A toothed belt runs on the left-hand outside of a robot's upper arm and must be shut away from fingers, dust and splashes. This part does that, 200 times a year, and a technician must be able to remove it to reach the belt.

Measure from the seat face and from the centre of its lower round end, y to the rear, z toward the elbow. The seat is the 4 mm wide rim of a loose spacer, 7 mm thick, which has a boss of 5 mm radius round each screw and is held by the same screws. Its outline has a 68 mm radius about the datum and a 61 mm radius about z = 150, with a bulging 600 mm arc behind and a hollow 200 mm arc in front.

The large pulley, 30 mm in radius, turns about z = 150; the small one, 16 mm, turns near the datum. Pulleys and shaft ends stand up to 12 mm above the seat. M3 threads lie 7 mm below the seat at (−48.5, 112), (−59.5, 17), (59.5, 123) and (60.5, −12). The arm swings at up to 145°/s, so keep the weight down.

The cover is a shallow shell that repeats the rim's outline. It is 23 mm deep with a 2 mm roof, so the turning shaft ends have 9 mm of air above them and a knock on the roof does not reach them.

At 200 a year it is milled from 6061-T6 plate, with no mould or press tool to pay for, and anodised blue.

The outer edge is bevelled, 16 mm down the side and 13.9 mm across the top, so that the swinging arm shows no sharp corner. Weight is cut out from behind in three steps that follow the bevel. The side wall is 2.5 mm thick, and 6.5 mm inside corners suit a stout cutter.

Bosses stand round the four screws, close to the edge and clear of both pulleys. Each screw sits in a 6.2 mm well with 4 mm of metal under its head. The cover comes off with four screws, and the belt is then in the open.

CAD program (build123d, mm):

```python
"""Kidney belt cover. x points outward from the arm's middle plane, so the seat face lies at x = 81; y and z are measured as in the brief."""

import functools
import math
from collections import namedtuple
from build123d import *

LINK_LENGTH = 150
CORNER = 6.5  # inside corners of pockets
CLEARANCE = {3: 3.4, 4: 4.5, 5: 5.5, 6: 6.6, 8: 9}
COUNTERBORE = {3: 6.2, 4: 8, 5: 10, 6: 11, 8: 14}
KNEE_R, LUG_R = 68, 61
KIDNEY_X, KIDNEY_SPACER_T = 74, 7
Cover = namedtuple("Cover", "x depth bevel_w bevel_h screws")
KIDNEY_COVER = Cover(KIDNEY_X + KIDNEY_SPACER_T, 23, 16 * math.tan(math.radians(41)), 16, [(-48.5, 112), (-59.5, 17), (59.5, 123), (60.5, -12)])
COVER_WALL = 2
COVER_SEAT = 4
BOSS_R = 5
WAYS = {"+x": (1, 0, 0), "-x": (-1, 0, 0), "+y": (0, 1, 0), "-y": (0, -1, 0), "+z": (0, 0, 1), "-z": (0, 0, -1)}


def facing(origin, z_way, x_way):
    return Plane(origin, x_dir=WAYS[x_way], z_dir=WAYS[z_way]).location


def seats(frame, way, level, spots):
    """Places on the face at this level of a frame, each with its z along way; spots give the two other coordinates."""
    k = "xyz".index(way[1])
    return [frame * facing((*spot[:k], level, *spot[k:]), way, "+y" if k == 0 else "+x") for spot in spots]


WORLD = Location()


def contour(*chain):
    """A closed outline, anticlockwise round discs (centre, radius). After each disc stands the radius of the arc to the next: 0 is straight, negative is hollow."""
    discs, joins = [(Vector(*centre), r) for centre, r in chain[::2]], chain[1::2]
    spans = []
    for (a, ra), (b, rb), radius in zip(discs, discs[1:] + discs[:1], joins):
        gap, way = (b - a).length, (b - a).normalized()
        left = Vector(-way.Y, way.X)
        if radius:
            along = ((radius - ra) ** 2 - (radius - rb) ** 2 + gap**2) / (2 * gap)
            centre = a + way * along + left * math.copysign(math.sqrt((radius - ra) ** 2 - along**2), radius)
            out_a, out_b = (a - centre) / (radius - ra), (b - centre) / (radius - rb)
        else:
            lean = (ra - rb) / gap
            out_a = out_b = way * lean - left * math.sqrt(1 - lean**2)
        spans.append((a + out_a * ra, Vector(-out_a.Y, out_a.X), b + out_b * rb, Vector(-out_b.Y, out_b.X), radius))
    with BuildSketch() as sketch:
        with BuildLine():
            for (start, heading, end, onward, radius), after in zip(spans, spans[1:] + spans[:1]):
                if radius:
                    TangentArc(start, end, tangent=heading)
                else:
                    Line(start, end)
                if (after[0] - end).length > 1e-6:
                    TangentArc(end, after[0], tangent=onward)
        make_face()
    return sketch.sketch


def disc(r, at=(0, 0)):
    with BuildSketch() as sketch:
        with Locations(at):
            Circle(r)
    return sketch.sketch


def hollow(outline, wall, bosses=(), above=-500.0, below=500.0, corner=CORNER, dent=None):
    """A pocket inside an outline and between two heights, with bosses and the wall round a dent (radius, centre) left standing and all corners rounded for the cutter."""
    with BuildSketch() as sketch:
        add(outline)
        offset(amount=-wall - corner)
        with Locations((0, (above + below) / 2)):
            Rectangle(1000, below - above - 2 * corner, mode=Mode.INTERSECT)
        if bosses:
            with Locations(*bosses):
                Circle(BOSS_R + corner, mode=Mode.SUBTRACT)
        if dent:
            add(disc(dent[0] + wall + corner, dent[1]), mode=Mode.SUBTRACT)
        offset(amount=corner)
    return sketch.sketch


@functools.cache
def kidney_outline():
    return contour(((0, 0), KNEE_R), 600, ((0, LINK_LENGTH), LUG_R), -200)


PLANES = {"x": Plane.YZ, "y": Plane.XZ, "z": Plane.XY}
HANGING = (Align.CENTER, Align.CENTER, Align.MAX)


def pad(sketch, along, start, end, mode=Mode.ADD):
    way = Vector(WAYS["+" + along])
    extrude(Pos(way * start) * (PLANES[along] * sketch), end - start, dir=way, mode=mode)


def cut(sketch, along, start, end):
    pad(sketch, along, start, end, Mode.SUBTRACT)


def bore(places, d, depth):
    with Locations(*places):
        Cylinder(d / 2, depth, align=HANGING, mode=Mode.SUBTRACT)


def side_cover(blank, cover, bottom=-500.0):
    """A bevelled cover for the +x side, hollowed in three steps."""
    top = cover.x + cover.depth
    with BuildPart() as shell:
        pad(blank, "x", cover.x, top)
        crown = shell.faces().sort_by(Axis.X)[-1]
        chamfer(crown.edges(), cover.bevel_w, cover.bevel_h, reference=crown)
        split(bisect_by=Plane.XY.offset(bottom))
        for share in (0, 0.5):
            cut(hollow(blank, COVER_WALL + 0.5 + share * cover.bevel_w, cover.screws, bottom + COVER_WALL), "x", cover.x, top - (1 - share) * cover.bevel_h)
        cut(hollow(blank, math.ceil(cover.bevel_w) + 0.5, (), bottom + COVER_WALL), "x", cover.x, top - COVER_WALL)
        bore(seats(WORLD, "+x", top, cover.screws), COUNTERBORE[3], cover.depth - COVER_SEAT)
        bore(seats(WORLD, "+x", top, cover.screws), CLEARANCE[3], cover.depth)
    return shell.part


@functools.cache
def make_kidney_belt_cover():
    return side_cover(kidney_outline(), KIDNEY_COVER)


result = make_kidney_belt_cover()
```
